A 4 inch robot wheel sits between two fork cheeks and turns together with its axle.

Measured from the outer face of the first bearing:
- Two bearings, each 7.94 mm wide; the second one's outer face is at 91.14 mm. Both have bores for 1/2 inch hex bar, as has the wheel's hub.
- Tread middle at 34.8 mm: 350 N radially and 385 N sideways at a radius of 50.8 mm.
- Bevel gear mesh at 57 mm: about 800 N at stall. Total tooth backlash is 0.16 mm, so the axle must not bend much there.
- Bearings, spacers and wheel are to be drawn together without end play.
- The axle must pull out sideways with hand tools for a wheel change. At most 10 mm may stand beyond either bearing.
- Volume: 600 a year.

Stiffness picks the material. At stall, 800 N on the gear bends a steel bar by about 0.025 mm between its bearings; aluminium would give 0.075 mm, nearly half the backlash. Strength is ample: wheel and side load together make about 19 N m, some 90 MPa in 42CrMo4.

Hex bar of 12.7 mm fits the bores as bought, so nothing is machined along its length and it slides out for a wheel change. It is cut and faced to 90.54 mm, 0.3 mm short of each bearing's face. End screws with washers then clamp the stack and not the axle.

Each end has an M5 thread 13 mm deep. The 1.3 mm chamfers take off the hex corners, which would otherwise catch as the bar is pushed through bearings and hub.

The model, in FreeCAD:

```python
"""Axle, along z. Its end at z = 0 lies 0.3 mm inside the first bearing's outer face; FORK_X, AXLE_FROM and AXLE_TO count from the tread's middle."""

import math
import FreeCAD as App
import Part
from FreeCAD import Vector

EDGE = 0.3
CLAMP_GAP = 0.3  # a shaft ends this much short of what its screws clamp
HEX = 12.7
HEX_CORNERS = HEX / math.cos(math.radians(30))
PITCH = {3: 0.5, 4: 0.7, 5: 0.8}
UNF10_PITCH = 0.794
FR8 = (12.7, 28.575, 7.94, 31.1, 1.57, 17.8)
FLANGE_T = FR8[4]
FORK_W = 88
FORK_X = 10.8
NEAR_FACE, FAR_FACE = FORK_X - FORK_W / 2, FORK_X + FORK_W / 2
AXLE_THREAD = 13
AXLE_FROM, AXLE_TO = NEAR_FACE - FLANGE_T, FAR_FACE + FLANGE_T


def steps(*rows, ends=(EDGE, EDGE), bore=False):
    """Contour (radius, z) of a turned outside or bore from rows (diameter, from, to), with a chamfer at each end."""
    points = [p for d, z0, z1 in rows for p in ((d / 2, z0), (d / 2, z1))]
    way = 1 if bore else -1
    (r0, z0), (r1, z1) = points[0], points[-1]
    first = [(r0 + way * ends[0], z0), (r0, z0 + ends[0])] if ends[0] else [(r0, z0)]
    last = [(r1, z1 - ends[1]), (r1 + way * ends[1], z1)] if ends[1] else [(r1, z1)]
    return first + points[1:-1] + last


def turned(outside, inside=None):
    """The solid between two contours that both run toward +z."""
    inside = inside or [(0, outside[0][1]), (0, outside[-1][1])]
    points = [Vector(r, 0, z) for r, z in [*outside, *reversed(inside)]]
    profile = Part.Face(Part.makePolygon(points + points[:1]))
    return profile.revolve(Vector(0, 0, 0), Vector(0, 0, 1), 360)


def hexagon(across_flats):
    r = across_flats / 2 / math.cos(math.radians(30))
    corners = [Vector(r * math.cos(math.radians(a)), r * math.sin(math.radians(a)), 0) for a in range(0, 360, 60)]
    return Part.Face(Part.makePolygon(corners + corners[:1]))


def tap_drill_depth(size, thread):
    return thread + 2 * PITCH.get(size, UNF10_PITCH)


def blind_hole(d, depth, core=None, core_depth=None):
    """A blind hole down from z = 0 that ends in the drill's point; a tapped one is drilled on at its core size."""
    core, core_depth = core or d, core_depth or depth
    point = [(0.01, -core_depth - 0.3 * core), (core / 2, -core_depth)]
    step = [(core / 2, -depth), (d / 2, -depth)] if core < d else []
    return turned(point + step + [(d / 2, 0)])


def tapped_hole(size, thread):
    return blind_hole(size, thread, size - PITCH.get(size, UNF10_PITCH), tap_drill_depth(size, thread))


def from_hex_bar(outside):
    z0, z1 = outside[0][1], outside[-1][1]
    bar = hexagon(HEX).translated(Vector(0, 0, z0)).extrude(Vector(0, 0, z1 - z0))
    return bar.common(turned(outside))


OVER_HEX = HEX_CORNERS + 0.2
AXLE_L = AXLE_TO - AXLE_FROM - 2 * CLAMP_GAP
AXLE_OUTSIDE = steps((OVER_HEX, 0, AXLE_L), ends=(1.3, 1.3))

axle = from_hex_bar(AXLE_OUTSIDE)
hole = tapped_hole(5, AXLE_THREAD)
axle = axle.cut(hole.rotated(Vector(0, 0, 0), Vector(1, 0, 0), 180))
axle = axle.cut(hole.translated(Vector(0, 0, AXLE_L)))

result = axle
Part.show(result)
```
